Rain enters a drone's nose through its cooling vents and round the radar. Below lies the main circuit board. Give it a roof that leads the water past it.

Datum: the radar's axis at the underside of its mounting plate; x right, y forward, z up.

- Board: x = ±112, y = ±42, about 65 mm below.
- Vents: above x = ±61 to ±97, y = -35 to 3.
- Radar plate: 4 mm thick, with a 20 mm hole on the axis for the radar's cable. Four M4 screws at (±22, ±22) pass up through it into the radar and can hold the roof as well.
- Room: the frame ends at y = -47, but over x = ±32 and z = -3 to 0 a flat for its gate reaches y = -44.6. The nose cover's inner wall closes in at the front, to y = 37.6 at x = ±69, z = -4. A camera lead comes down at y = 51, and leads below rise to z = -16.

Water has drains in the pan under it. 30,000 a year.

The water has to leave beyond the board's ends, so the roof reaches x = ±120, 8 mm past them. It is level over the middle 80 mm and then falls 9 mm to either side. Rims 3 mm high along the front and back keep the water on it, and the ends are open.

It covers everything below the vents. At its outer ends the front edge is drawn back, so the board's front corners are not under it; no vent lies above them.

The front edge is drawn back to pass the nose cover, with its corners at y = 19, and the rear edge lies at y = -43.5. The rims then clear the cover and the frame's gate flat by 1.3 mm each. With the corners 3 mm further forward and the rear edge 1 mm further back, the gaps would be only 0.4 and 0.3 mm, and a moulded cover and a trimmed gate vary by more than that. The vents and the board's back edge are still covered.

Four bosses, 9 mm across, reach up to the radar's plate and use the radar's own screws. A collar round the cable rises into the plate's 20 mm hole, so water on the roof cannot run down the lead.

The roof itself carries nothing but splashes, but its bosses are clamped by the four screws that alone hold the radar. At 2 N m an M4 screw pulls with about 2 / (0.2 x 0.004) = 2,500 N, which is 85 MPa on the 29.5 mm² under its head. ASA yields near 45 MPa and creeps well below that, so as drawn the radar would work loose. Before the roof is made, each boss needs a 6 mm hole with a stainless sleeve pressed in, 4.3 x 6 mm and 6.1 mm long, so that the screws clamp metal.

It is moulded in ASA with a 2 mm wall. Its lowest edge is at z = -15, just above the leads. The mould parts along the sloping underside, so no slides are needed.

CAD program (CadQuery, mm):

```python
"""Splash roof. Catches what comes through the vents and round the radar, and sheds it beside the main circuit board.

The brief's datum lies at (0, 400, 508) here; the axes point the same way.
"""

import math
import cadquery as cq

PAIR = (1, -1)
QUAD = [(a, b) for a in PAIR for b in PAIR]
DRAFT = 1
BORE_DRAFT = 0.6
CLEAR = {2.5: 2.9, 2.9: 3.2, 3: 3.4, 3.5: 3.9, 4: 4.5, 4.2: 4.6, 5: 5.5, 6: 6.6, 8: 8.2}
REAR, FRONT = -1, 1
DECK = {REAR: 623, FRONT: 508}
RADAR_Y = 400
RADAR_SCREW = 22
RADAR_PLATE_T = 4
ROOF_HALF, ROOF_Y, ROOF_Z, ROOF_FLAT, ROOF_FALL, ROOF_T, ROOF_RIM = 120, (356.5, 446), 504, 40, 9, 2, 3  # the rear edge clears the frame's gate flat by 1.3


def post(spots, z, d, length, taper):
    """Round bosses or cored holes of diameter d at their root, upward from z."""
    tip = d / 2 - length * math.tan(math.radians(taper))
    cone = cq.Solid.makeCone(d / 2, tip, length)
    return cq.Workplane("XY", origin=(0, 0, z)).pushPoints(spots).eachpoint(lambda loc: cone.moved(loc), True)


RADAR_Z = DECK[FRONT] + RADAR_PLATE_T


def plan(points):
    """An outline from its right half."""
    return [*points, *[(-x, y) for x, y in reversed(points)]]


def under_roof(rise):
    """All that lies below the splash roof's top, lifted by so much."""
    reach = ROOF_HALF - ROOF_FLAT
    return (
        cq.Workplane("XZ", origin=(0, RADAR_Y, 0))
        .polyline(plan([(ROOF_HALF + reach, 0), (ROOF_HALF + reach, ROOF_Z + rise - 2 * ROOF_FALL), (ROOF_FLAT, ROOF_Z + rise)]))
        .close()
        .extrude(150, both=True)
    )


RADAR_SCREWS = [(a * RADAR_SCREW, RADAR_Y + b * RADAR_SCREW) for a, b in QUAD]

(y0, y1), under = ROOF_Y, ROOF_Z - ROOF_T

# the trough narrows downward, so it is drawn upside down and mirrored
trough = (
    cq.Workplane("XY", origin=(0, 0, -(ROOF_Z + ROOF_RIM + 1)))
    .polyline(plan([(ROOF_HALF + 4, y0 + ROOF_T), (ROOF_HALF + 4, y1 - 28.4 - ROOF_T), (ROOF_FLAT, y1 - ROOF_T)]))
    .close()
    .extrude(20, taper=DRAFT)
    .mirror("XY")
    .cut(under_roof(0))
)

part = (
    cq.Workplane("XY", origin=(0, 0, under - ROOF_FALL))
    .polyline(plan([(ROOF_HALF, y0), (ROOF_HALF, y1 - 27), (ROOF_FLAT, y1)]))  # drawn back in front, 1.3 clear of the nose cover
    .close()
    .extrude(20, taper=DRAFT)
    .intersect(under_roof(ROOF_RIM))
    .cut(under_roof(-ROOF_T))
    .cut(trough)
    .union(post(RADAR_SCREWS, under, 9, DECK[FRONT] - under, DRAFT))
    .cut(post(RADAR_SCREWS, under, CLEAR[4], DECK[FRONT] - under, -BORE_DRAFT))
    .union(post([(0, RADAR_Y)], under, 19.8, RADAR_Z - 0.5 - under, BORE_DRAFT))  # a collar that leads the radar's cable through its plate
    .cut(post([(0, RADAR_Y)], under, 15.6, RADAR_Z - under, -BORE_DRAFT))
)

result = part
```
